The sheet hood over a welding gun's transformer stands well out from the frame. Four of these carry it, two on each side.
- Frame: M10 thread, 25 mm deep, square to the plate's face.
- Hood: inner wall 167 mm from that face, held by an M8 screw on the same axis.
- A ledge inside the hood must be able to lie on the part while the screws are out; its underside is 9 mm above the axis.
- A plate lies 13 mm above the axis, and reaches 117 mm out from the frame's face.
- Load: 50 N across the outer end, with the robot's jerks.
- One person fits it from outside with a spanner.
- 80 a year.

The ledge settles the diameter: its underside is 9 mm above the axis, so an 18 mm round bar meets it at any angle of rotation and clears the plate above by 4 mm.

From shoulder to end the bar is 167 mm long. The 50 N load gives 8.4 N m at the root, or 15 MPa in the bar, so 6061-T6 is strong enough and light. The broad shoulder, drawn tight against the frame, takes that moment rather than the stud.

The stud is M10 and 18 mm long, with a relief behind the thread so that the shoulder seats fully. The outer end is tapped M8, 17 mm deep. Two flats, 15 mm across, take the spanner. They start 125 mm out from the shoulder, 8 mm beyond the plate's edge, because two flats need room for a half turn: the head of a 15 mm open spanner is about 32 mm wide, so it reaches 16 mm from the axis, and the plate is only 13 mm above it.

Everything but the flats is turned on bright bar.

The part in CadQuery (millimetres):

```python
"""Standoff."""

import cadquery as cq

SIDES = (-1, 1)
PITCH = {4: 0.7, 5: 0.8, 6: 1, 8: 1.25, 10: 1.5, 12: 1.75}
PLATE, GAP = 25, 36
HALF = GAP / 2 + PLATE
HOOD_Y = 212
HOOD_T = 2
STANDOFF_D = 18
STANDOFF_STUD = 18
STANDOFF_TAP = 17
STANDOFF_FLATS = 125  # beyond the edge of the plate above, so that the spanner's head can turn
STANDOFF_L = HOOD_Y - HOOD_T - HALF
RELIEF = (2.3, 3)
ROD_FLATS = 3
FLAT_L = 12


def tap_drill(d):
    return round(d - PITCH[d], 1)


def tapped(body, d, depth):
    """A blind thread, with its core drilled two pitches deeper."""
    body = body.faces(">Z").workplane(origin=(0, 0, 0)).hole(d, depth)
    return body.faces(">Z").workplane(origin=(0, 0, 0)).hole(tap_drill(d), depth + 2 * PITCH[d])


def wrench_flats(d, z):
    return (
        cq.Workplane("XY", origin=(0, 0, z))
        .pushPoints([(0, s * (d + d - ROD_FLATS) / 2) for s in SIDES])
        .rect(d, d)
        .extrude(FLAT_L)
    )


neck = 10 - RELIEF[0]
standoff = (
    cq.Workplane("XZ")
    .polyline([
        (0, -STANDOFF_STUD),
        (10 / 2 - 1, -STANDOFF_STUD),
        (10 / 2, -STANDOFF_STUD + 1),
        (10 / 2, -RELIEF[1]),
        (neck / 2, -RELIEF[1]),
        (neck / 2, 0),
        (STANDOFF_D / 2 - 0.5, 0),
        (STANDOFF_D / 2, 0.5),
        (STANDOFF_D / 2, STANDOFF_L - 0.5),
        (STANDOFF_D / 2 - 0.5, STANDOFF_L),
        (0, STANDOFF_L),
    ])
    .close()
    .revolve(360, (0, 0, 0), (0, 1, 0))
)
standoff = tapped(standoff, 8, STANDOFF_TAP)
standoff = standoff.cut(wrench_flats(STANDOFF_D, STANDOFF_FLATS))

result = standoff
```
